This guard keeps fingers away from a belt pulley at the end of a slide. The datum is the pulley's shaft axis, with depths from the belt's middle plane.

The pulley is 22 mm across, and its shaft ends 9 mm in front of the datum plane. Behind, a fixed plate starts at 10 mm depth. It is 3 mm thick, reaches 19.5 mm above, below and beyond the shaft, and may sit about 1 mm out of place.

The rail ends 24 mm from the shaft, and its front face is 10 mm in front of the datum plane. A slot in that face runs 1 mm below the shaft's height. It has a 90° V, 9.2 mm wide at the mouth, and takes an M5 slot nut. The rail's top is 9 mm above the shaft. The 6 mm belt enters from the rail's side: the back of its upper run is 1 mm above the rail's top, and its lower run goes inside the rail.

Someone may lean on it with 100 N over the shaft, and it must not touch. It comes off for belt changes, so keep the fixing quick. 400 a year.

At 400 a year a printed shell avoids a mould. I print it in PETG with the face down, so walls and ribs rise from a flat base.

The box is 47 × 46 × 24.6 mm, with a 3 mm face and 2 mm walls. The walls overlap the fixed plate's edge by 1.6 mm and leave at least 1.5 mm round it for its play. The wall toward the rail is open for the belt and the plate.

One ear lies on the rail and takes a single M5 screw. Two ridges behind it, 0.6 mm high, seat in the slot's V and keep the cover from turning.

Two ribs end 0.2 mm short of the fixed plate, so a push on the face passes to metal. A 12 mm recess inside leaves 2 mm to the shaft's end. Deflection under 100 N and finger access over the belt are to be tested. The wall toward the rail comes down to 12 mm above the shaft and reaches as far back as the ribs. That leaves 2 mm over the belt and 3 mm over the rail beside it, too low for a fingertip. With the wall open up to 20 mm above the shaft, the opening over the belt would be 10 mm high and 14.5 mm deep, and a fingertip could reach the pulley's rim, only 12.5 mm inside it. The face also has a shallow ring groove, broken by two lands.

The model, in CadQuery:

```python
"""Drive cover, lying on its face.

z = 0 is the face's outside, 13 mm in front of the datum plane, and z runs back. x = 0 is the edge toward the rail; the shaft is at x = -23.5, y = 0, and +y points down.
"""

import cadquery as cq

CELL = 20  # slot pitch, and the rail's width
V_MOUTH = 9.2
THROAT = 6.2
MOTOR_RISE = 1  # the shaft's height over the slot
COVER_H = 46
COVER_DEPTH = 24.6
COVER_FACE_T = 3
COVER_EDGE = 0.4
COVER_WALL = 2  # leaves 1.5 or more round the fixed plate, which covers its play
COVER_FACE_Y = -CELL / 2 - COVER_FACE_T
DRIVE_COVER_L, DRIVE_COVER_R = 47, 6
COVER_RAIL_R = 1.5  # corners at the rail's end
COVER_WINDOW_Y, COVER_WINDOW_H = -4.5, 32  # the wall toward the rail is open from here back, for the belt
COVER_WINDOW_TOP = 12  # over the shaft: 2 over the belt, which keeps fingertips out
EAR_L, EAR_H, EAR_R, EAR_ROOT_R, EAR_HOLE, EAR_SCREW = 11, 20, 3, 1, 5.5, 5.5
KEY_H = 0.6  # two ridges behind the ear seat in the V and take the screw's force
RIB_W, RIB_OUT, RIB_PLAY = 4, 5, 0.2  # two ribs pass a knock on to the fixed plate
RING_D, RING_W, RING_DEPTH = 30, 1.2, 0.4
RING_TIE = 1
RELIEF_D, RELIEF_DEPTH = 12, 1  # keeps the face 2 from the shaft's end
ON_FLOOR = (True, True, False)
length = DRIVE_COVER_L
far_r = DRIVE_COVER_R
slot_y = MOTOR_RISE

middle, room_h, to_plate = -length / 2, COVER_H - 2 * COVER_WALL, CELL - RIB_PLAY

outline = (
    cq.Sketch()
    .push([(middle, 0)])
    .rect(length, COVER_H)
    .reset()
    .vertices("<X")
    .fillet(far_r)
    .reset()
    .vertices(">X")
    .fillet(COVER_RAIL_R)
    .reset()
)
ear = (
    cq.Workplane(origin=(0, slot_y, 0))
    .box(2 * EAR_L, EAR_H, COVER_FACE_T, centered=ON_FLOOR)
    .edges("|Z")
    .fillet(EAR_R)
)
face = (
    cq.Workplane()
    .placeSketch(outline)
    .extrude(COVER_FACE_T)
    .union(ear)
    .edges("|Z")
    .edges(
        cq.selectors.BoxSelector(
            (-0.01, slot_y - EAR_H / 2 - 0.01, 0),
            (0.01, slot_y + EAR_H / 2 + 0.01, COVER_FACE_T),
        )
    )
    .fillet(EAR_ROOT_R)
)
shell = (
    cq.Workplane()
    .placeSketch(outline)
    .extrude(COVER_DEPTH)
    .union(face)
    .faces("<Z")
    .edges()
    .chamfer(COVER_EDGE)
)

room = (
    cq.Workplane(origin=(middle, 0, COVER_FACE_T))
    .box(length - 2 * COVER_WALL, room_h, COVER_DEPTH, centered=ON_FLOOR)
    .edges("|Z")
    .fillet(max(far_r - COVER_WALL, 1))
)
window = cq.Workplane(
    origin=(0, COVER_WINDOW_H / 2 - COVER_WINDOW_TOP, COVER_WINDOW_Y - COVER_FACE_Y)
).box(length, COVER_WINDOW_H, COVER_DEPTH, centered=ON_FLOOR)
plate_gap = cq.Workplane(origin=(0, 0, COVER_FACE_T + to_plate)).box(
    length, room_h, COVER_DEPTH, centered=ON_FLOOR
)
shell = shell.cut(room).cut(window).cut(plate_gap)

ribs = (
    cq.Workplane(origin=(middle, 0, COVER_FACE_T))
    .pushPoints([(0, -(room_h - RIB_OUT) / 2), (0, (room_h - RIB_OUT) / 2)])
    .rect(RIB_W, RIB_OUT)
    .extrude(to_plate)
)
key = (
    cq.Workplane("YZ", origin=(0, slot_y, COVER_FACE_T))
    .polyline([(THROAT / 2, 0), (V_MOUTH / 2, 0), (V_MOUTH / 2 - KEY_H, KEY_H), (THROAT / 2, KEY_H)])
    .close()
    .extrude(EAR_L)
)
shell = shell.union(ribs).union(key).union(key.mirror("XZ", (0, slot_y, 0)))

screw_hole = cq.Workplane(origin=(EAR_SCREW, slot_y, 0)).circle(EAR_HOLE / 2).extrude(COVER_FACE_T)
relief = (
    cq.Workplane(origin=(middle, 0, COVER_FACE_T - RELIEF_DEPTH))
    .circle(RELIEF_D / 2)
    .extrude(RELIEF_DEPTH)
)
ring = (
    cq.Workplane(origin=(middle, 0, 0))
    .circle(RING_D / 2 + RING_W)
    .circle(RING_D / 2)
    .extrude(RING_DEPTH)
    .cut(cq.Workplane(origin=(middle, 0, 0)).box(RING_TIE, COVER_H, COVER_FACE_T))
)
result = shell.cut(screw_hole).cut(relief).cut(ring)
```
